We need the piece that joins an upper-arm cuff to the side bar of a wearable arm's elbow, one on each side; two a year.

Measure back from the elbow pivot's axis, along the arm. The side bar lies flat on the outside of your part, 20 mm wide, and is held by M4 countersunk screws at 42 and 92 mm. They are 8 mm long, 4 mm of it in the bar. The cuff's fixing posts take M4 screws through your part at 78 and 160 mm. Their heads and 9 mm washers lie on its outside: the bar has a 10 mm hole round the first and ends at 98 mm, short of the second. The cuff ends at 174 mm. The pivot's flat head, 9 mm in radius, turns in the same layer as your part.

The wearer can push 12.5 N m into each side, in the plane of the bar. It is worn against sweat, indoors.

This is a flat link between two pairs of screws, so I laser-cut it from stainless 304, which stands sweat without a coating, and then drill and tap it.

It is 4 mm thick: that gives the side bar's M4 screws one diameter of thread and lets their ends finish flush. The width is the bar's own 20 mm. The two post holes are plain, 4.5 mm.

The moment puts 12.5 / 0.050 = 250 N on each bar screw and 12.5 / 0.082 = 152 N on each post. Bending is greatest at the rear bar screw, about 10.4 N m. Across the threaded hole the section modulus is 264 mm³, so the stress is about 40 MPa, and twice that if one side takes everything.

The strap runs from 24 to 171 mm. The front end stays 15 mm clear of the pivot's head, and the rear end stays within the cuff. The corners are rounded to 2 mm.

The model, in build123d:

```python
"""Upper strap."""

import math
from collections import namedtuple
from build123d import *

PITCH = {2: 0.4, 2.5: 0.45, 3: 0.5, 4: 0.7, 5: 0.8, 6: 1}  # ISO metric coarse
CLEAR = {2: 2.2, 2.5: 2.7, 3: 3.4, 4: 4.5, 5: 5.5}
DRILL_POINT = 118
UPPER_BAND = -78
UPPER_POST = -160
STRAP_W, STRAP_T = 20, 4  # one diameter of thread for M4
UPPER_STRAP = (-171, -24)
RAIL_W = 16
LINK_SCREWS = (-42, -92)
NZ = (0, 0, -1)
UP = (Align.CENTER, Align.CENTER, Align.MIN)


def facing(at, way, x_dir=None):
    """A place at a point, with its Z along way."""
    return Location(Plane(origin=at, x_dir=x_dir, z_dir=way))


Bore = namedtuple("Bore", "kind at way d depth sink blind")


def tapped(at, way, d, depth, blind=False):
    return Bore("tap", at, way, d, depth, 0, blind)


def pilot(bore):
    """Diameter and full depth of the drill that goes before a tap or reamer."""
    if bore.kind == "tap":
        return round(bore.d - PITCH[bore.d], 2), bore.depth + 2 * PITCH[bore.d] * bore.blind
    return (round(bore.d - 0.19, 1), bore.depth + bore.blind) if bore.kind == "ream" else (bore.d, bore.depth)


def rod(at, way, d, long, mode=Mode.ADD):
    with Locations(facing(at, way)):
        Cylinder(d / 2, long, align=UP, mode=mode)


def cut(bores):
    for bore in bores:
        rod(bore.at, bore.way, bore.d, bore.depth, Mode.SUBTRACT)
        with Locations(facing(bore.at, bore.way)):
            if bore.sink:
                Cone(bore.sink / 2, bore.d / 2, (bore.sink - bore.d) / 2, align=UP, mode=Mode.SUBTRACT)
            if bore.blind:
                d, depth = pilot(bore)
                Cylinder(d / 2, depth, align=UP, mode=Mode.SUBTRACT)
                with Locations((0, 0, depth)):
                    Cone(d / 2, 0, d / 2 / math.tan(math.radians(DRILL_POINT / 2)), align=UP, mode=Mode.SUBTRACT)


UPPER_STRAP_BORES = [tapped((x, 0, STRAP_T), NZ, 4, STRAP_T) for x in LINK_SCREWS]
span = UPPER_STRAP
wide = STRAP_W
plain = [(UPPER_BAND, 0), (UPPER_POST, 0)]
bores = UPPER_STRAP_BORES
tongue = None

with BuildPart() as strip:
    with BuildSketch():
        with Locations((span[1], 0)):
            RectangleRounded(span[1] - span[0], wide, 2, align=(Align.MAX, Align.CENTER))
            if tongue:
                RectangleRounded(span[1] - tongue, RAIL_W, 5, align=(Align.MAX, Align.CENTER))
        with Locations(*plain):
            Circle(CLEAR[4] / 2, mode=Mode.SUBTRACT)
    extrude(amount=STRAP_T)
    cut(bores)

result = strip.part
```
